- Bearing for the lightly loaded end of a gear shaft in an artificial hand.
- Datum: the inner face of the aluminium frame plate, z = 0, outward positive.
- Plate: 3 mm thick, 8 mm hole.
- Shaft: hardened steel, 5.96 mm, right through the plate. A 7 mm shoulder on it ends at z = -0.6 and must not rub on the plate.
- Radial load up to 350 N when the fingers are forced.
- Slow, broken turning, some 30 rpm. Greased once at assembly.
- The plate is pushed over the shaft last, so the bearing has to stay in it.
- 60 pieces a year.

At 30 rpm heat is no issue; pressure and wear are. The bore bears over 3.5 mm, so 350 N / (6 x 3.5) gives 17 MPa, comfortable for greased phosphor bronze and hard on most plastics.

I turn it with a flange, 10 mm across and 0.5 mm thick, on the inner face. It stands between the shaft's shoulder and the soft plate, with 0.1 mm to spare. It also stops the bush from being pushed out through the plate.

The sleeve is 8.04 mm for a press in the 8 mm hole, with a 0.3 mm chamfer to lead it in, and it ends level with the plate's outer face. The press will close the 6 mm bore by most of its 0.04 mm of play, so I check it in place and ream it back to 6 mm if the shaft binds.

CAD program (FreeCAD, mm):

```python
"""Shaft bush."""

import FreeCAD as App
import Part
from FreeCAD import Vector

TIGHT = 0.02
FRAME_THICK = 3
SHAFT_D = 6
BUSH_WALL = 1


def half_section(profile):
    """The face to revolve about Z, from corners (diameter, z) or (diameter, z, chamfer)."""
    corners, points = [Vector(p[0] / 2, 0, p[1]) for p in profile], []
    for k, (p, corner) in enumerate(zip(profile, corners)):
        beside = (corners[k - 1], corners[(k + 1) % len(corners)])
        points += [corner + (other - corner).normalize() * p[2] for other in beside] if len(p) > 2 else [corner]
    return Part.Face(Part.makePolygon(points + [points[0]]))


def bush_profile(journal):
    seat = journal + 2 * BUSH_WALL
    return [(journal, -0.5), (seat + 2, -0.5), (seat + 2, 0), (seat + 2 * TIGHT, 0), (seat + 2 * TIGHT, FRAME_THICK, 0.3), (journal, FRAME_THICK)]


profile = bush_profile(SHAFT_D)

result = half_section(profile).revolve(Vector(0, 0, 0), Vector(0, 0, 1), 360)
Part.show(result)
```
